- Final driven wheel of a chain drive in a leg prosthesis: 34 teeth for a duplex roller chain of 6.35 mm pitch.
- z runs inward from the case's outer face. The chain's rows are 7.5 mm apart, centred at z 12.3.
- It bolts to a shaft flange whose face is at z 17.4, over a pilot 28.96 mm across and 4 mm long. The pilot has an R0.5 root at the flange.
- On a 41 mm circle the flange has four holes for M4 screws, at 60, 120, 240 and 300 degrees, and two for 6 mm dowels, at 90 and 270.
- A fixed bearing boss, 39 mm across, reaches up to z 12.3 on the shaft's axis. A 36 mm washer covers it up to z 13.3.
- Peak torque 110 N m, reversing. Oiled chain. Low mass matters.
- 20 a year.

The chain runs at the same height as the bearing boss, so the wheel must be a dish that reaches over it. I put a 4 mm web at z 13.4 to 17.4, just clear of the washer, and hang the toothed rim from it. The rim's inside is 59.4 mm across, well outside the 39 mm boss.

Chain rollers wear the teeth, so the steel is 42CrMo4, hardened. The wheel is turned and its teeth are milled on a stub, then it is parted off. The bore and dowel holes are ground after hardening, because they centre and drive it.

The dowels take the reversing torque: 110 N m on two of them at 20.5 mm radius is 2.7 kN each, or 95 MPa in shear. The four M4 threads only hold the web to the flange.

Four 12 mm windows lighten the web. Between the rows the rim is turned down to 62 mm. A 0.8 mm chamfer in the bore clears the pilot's R0.5 root.

The model, in FreeCAD:

```python
"""Twin sprocket."""

import math
import FreeCAD as App
import Part
from FreeCAD import Vector


def polar(r, angle, about=Vector(0, 0, 0)):
    return about + Vector(r * math.cos(math.radians(angle)), r * math.sin(math.radians(angle)), 0)


def ring_of(r, angles):
    return [polar(r, a) for a in angles]


TWIN = (6.35, 34)  # heavy chain 04CH-2 (ANSI 25H-2): pitch, teeth
ROLLER = 3.3
TWIN_ROWS = (-3.75, 3.75)
TWIN_Z = 12.3
TOOTH_W, TIP_RELIEF = 2.7, 0.4


def pitch_radius(pitch, teeth):
    return pitch / 2 / math.sin(math.pi / teeth)


def tip_radius(pitch, teeth):
    return round(pitch / 2 * (0.52 + 1 / math.tan(math.pi / teeth)), 1)


PIN_PRESS = 0.02
LEAD_IN = 0.3
ROOT = 0.5
TWIN_FACES = (TWIN_Z + TWIN_ROWS[0] - TOOTH_W / 2, TWIN_Z + TWIN_ROWS[1] + TOOTH_W / 2)
OUTPUT_PILOT = 29
FLANGE_BOLT_R = 20.5
FLANGE_BOLTS = (60, 120, 240, 300)
FLANGE_DOWELS = (90, 270)
FLANGE_DOWEL = 6
TWIN_WEB_Z, TWIN_RIM, TWIN_GROOVE, TWIN_WINDOWS = TWIN_FACES[1] - 4, 29.7, 31, (22.5, (28, 152, 208, 332), 12)  # windows: radius of their circle, angles, diameter
WEB_FILLET = 0.8


def toothed(pitch, teeth, z):
    """The half section over one row of teeth, rising in z; the flanks narrow toward the tips."""
    tip, half = tip_radius(pitch, teeth), TOOTH_W / 2
    return [(tip - 1.5, z - half), (tip, z - half + TIP_RELIEF), (tip, z + half - TIP_RELIEF), (tip - 1.5, z + half)]


def twin_rows(groove):
    low, high = (toothed(*TWIN, TWIN_Z + z) for z in TWIN_ROWS)
    return [*low, (groove, low[-1][1]), (groove, high[0][1]), *high]


def half_section():
    """The wheel's half section, with the bore's chamfers and the fillet between web and rim."""
    pilot, top = OUTPUT_PILOT / 2, TWIN_FACES[1]
    points = [
        (TWIN_RIM, TWIN_WEB_Z - WEB_FILLET),
        (TWIN_RIM, TWIN_FACES[0]),
        *twin_rows(TWIN_GROOVE),
        (pilot + ROOT + LEAD_IN, top),
        (pilot, top - ROOT - LEAD_IN),
        (pilot, TWIN_WEB_Z + LEAD_IN),
        (pilot + LEAD_IN, TWIN_WEB_Z),
        (TWIN_RIM - WEB_FILLET, TWIN_WEB_Z),
    ]
    points = [Vector(r, 0, z) for r, z in points]
    inset = WEB_FILLET * (1 - math.sqrt(0.5))
    fillet = Part.Arc(points[-1], Vector(TWIN_RIM - inset, 0, TWIN_WEB_Z - inset), points[0]).toShape()
    return Part.Face(Part.Wire(Part.makePolygon(points).Edges + [fillet]))


def arc(start, end, centre):
    """The shorter arc from start to end."""
    way = (start - centre) + (end - centre)
    middle = centre + way * ((start - centre).Length / way.Length)
    return Part.Arc(start, middle, end).toShape()


def teeth_outline(pitch, teeth):
    """Roller seats and flanks as for ISO 606; a gap points along x."""
    pitch_r, tip = pitch_radius(pitch, teeth), tip_radius(pitch, teeth) + 0.1
    seat, flank, spread = ROLLER / 2 + 0.06, 0.12 * ROLLER * (teeth + 2), 68 - 45 / teeth
    roller = Vector(pitch_r, 0, 0)
    end, centre = polar(seat, 180 - spread, roller), polar(seat + flank, 180 - spread, roller)
    far = centre.Length
    top = polar(tip, math.degrees(math.atan2(centre.y, centre.x) - math.acos((far ** 2 + tip ** 2 - flank ** 2) / (2 * far * tip))))

    def turned(p, n, side=1):
        return polar(p.Length, side * math.degrees(math.atan2(p.y, p.x)) + n * 360 / teeth)

    edges = []
    for k in range(teeth):
        edges += [
            arc(turned(top, k, -1), turned(end, k, -1), turned(centre, k, -1)),
            arc(turned(end, k, -1), turned(end, k), turned(roller, k)),
            arc(turned(end, k), turned(top, k), turned(centre, k)),
            arc(turned(top, k), turned(top, k + 1, -1), Vector(0, 0, 0)),
        ]
    return Part.Face(Part.Wire(edges))


def bore(places, d, z0, z1):
    """Holes from z0 up to z1."""
    return [Part.makeCylinder(d / 2, z1 - z0, p + Vector(0, 0, z0)) for p in places]


wheel = half_section().revolve(Vector(0, 0, 0), Vector(0, 0, 1), 360)

outline = teeth_outline(*TWIN).translated(Vector(0, 0, TWIN_Z - 2 * TOOTH_W))
wheel = wheel.common(outline.extrude(Vector(0, 0, 4 * TOOTH_W)))

wheel = wheel.cut([
    *bore(ring_of(FLANGE_BOLT_R, FLANGE_BOLTS), 4, *TWIN_FACES),
    *bore(ring_of(FLANGE_BOLT_R, FLANGE_DOWELS), FLANGE_DOWEL - PIN_PRESS, *TWIN_FACES),
    *bore(ring_of(*TWIN_WINDOWS[:2]), TWIN_WINDOWS[2], *TWIN_FACES),
])

result = wheel
Part.show(result)
```
